A robot wrist needs a holder for its cross shaft that also serves as the wrist's journal in the fork. Distances run outward along the bend axis from the wrist's centre.

The wrist body offers a 40 mm H7 bore, open at 35 mm, with six M4 threads on a 49 mm circle. The fork's bearing, 60 × 78 × 10 mm, fills 42 to 52 mm; its inner ring belongs to this part and must be held endways. The shaft is 8 mm and runs at up to 4,500 rpm in two 8 × 19 × 6 mm bearings, at 24 to 30 and 49 to 55 mm. A mitre gear's back stands at 20 mm, in grease that must not get out round the holder. A pulley hub, 20 mm across, begins at 59 mm.

Payload and wrist weigh 13 kg, shared with a bearing on the far side. Quantity: 300 a year.

Gear mesh and smooth running depend on the 40 mm spigot, the 60 mm journal and the shaft's bore being concentric. All are round about one axis, so the part is turned from C45.

The spigot runs from 21 to 35 mm and carries an O-ring groove. A flange, 65 mm across and 7 mm thick, seats on the body, and its outer face puts the fork's bearing at 42 mm. At 65 mm it touches only the inner ring. The journal goes on to 57 mm, 2 mm short of the pulley, with a circlip groove just past the bearing.

Inside, a 19 mm bore takes both small bearings. They stop against a shoulder at 55 mm and are kept in by a circlip at 23 mm.

Six 4.5 mm holes run the length of the journal. Their screws bear on its end face, where they can be reached with the fork's bearing in place.

CAD program (CadQuery, mm):

```python
"""Bevel cartridge."""

import cadquery as cq

LEAD = 0.5  # lead-in chamfer of seats and spigots
FIT = 0.04  # a spigot is this much under its H7 bore
PRESS = 0.01  # the 60 mm journal is this much over its bearing's bore, k5; the flange and a circlip locate the bearing
GROOVE_W = 1.6
GROOVE_H = 2.65
CLEARANCE = {3: 3.4, 4: 4.5, 5: 5.5, 6: 6.6, 8: 9, 10: 11, 12: 14, 16: 18}

BEARING_698 = (8, 19, 6)
# Circlips: nominal diameter, groove diameter, groove width
SHAFT_CLIP_60 = (60, 57, 2.15)
BORE_CLIP_19 = (19, 20, 1.1)  # DIN 472
FLOOR_X = 52
FORK_X = 42
WRIST_X = (-22, 35)
WRIST_BORE = 40
CARTRIDGE_SCREWS, CARTRIDGE_END = (49, 6), 57  # the screws' pitch circle and count
SHAFT_BEARINGS = (24, 49)
BEARING_SEAT = BEARING_698[1] / 2 + 0.01
SHAFT_CLIP_Z, CARTRIDGE_RING_Z = SHAFT_BEARINGS[0] - BORE_CLIP_19[2], 28
SPIGOT = (WRIST_BORE - FIT) / 2
JOURNAL = 30 + PRESS / 2
GEAR_SHAFT_BORE = [(8, CARTRIDGE_END), (8, 55), (BEARING_SEAT, 55), (BEARING_SEAT, 21 + LEAD), (BEARING_SEAT + LEAD, 21)]
CARTRIDGE = [
    (SPIGOT - LEAD, 21), (SPIGOT, 21 + LEAD), (SPIGOT, WRIST_X[1]),
    (32.5 - LEAD, WRIST_X[1]), (32.5, WRIST_X[1] + LEAD), (32.5, FORK_X - LEAD), (32.5 - LEAD, FORK_X),
    (JOURNAL, FORK_X), (JOURNAL, CARTRIDGE_END - LEAD), (JOURNAL - LEAD, CARTRIDGE_END),
    *GEAR_SHAFT_BORE,
]


def ring(bore, d, start, end):
    return cq.Workplane("XY", origin=(0, 0, start)).circle(d / 2).circle(bore / 2).extrude(end - start)


def clip_groove(z, clip):
    d, groove, slot = clip
    return ring(*sorted((groove, 2 * d - groove)), z, z + slot)


cartridge = (
    cq.Workplane("XZ")
    .polyline(CARTRIDGE)
    .close()
    .revolve(360, (0, 0), (0, 1))
    .cut(ring(WRIST_BORE - 2 * GROOVE_W, WRIST_BORE, CARTRIDGE_RING_Z - GROOVE_H / 2, CARTRIDGE_RING_Z + GROOVE_H / 2))
    .cut(clip_groove(FLOOR_X, SHAFT_CLIP_60))
    .cut(clip_groove(SHAFT_CLIP_Z, BORE_CLIP_19))
    .faces(">Z")
    .workplane(origin=(0, 0, CARTRIDGE_END))
    .polarArray(CARTRIDGE_SCREWS[0] / 2, 0, 360, CARTRIDGE_SCREWS[1])
    .hole(CLEARANCE[4])
)

result = cartridge
```
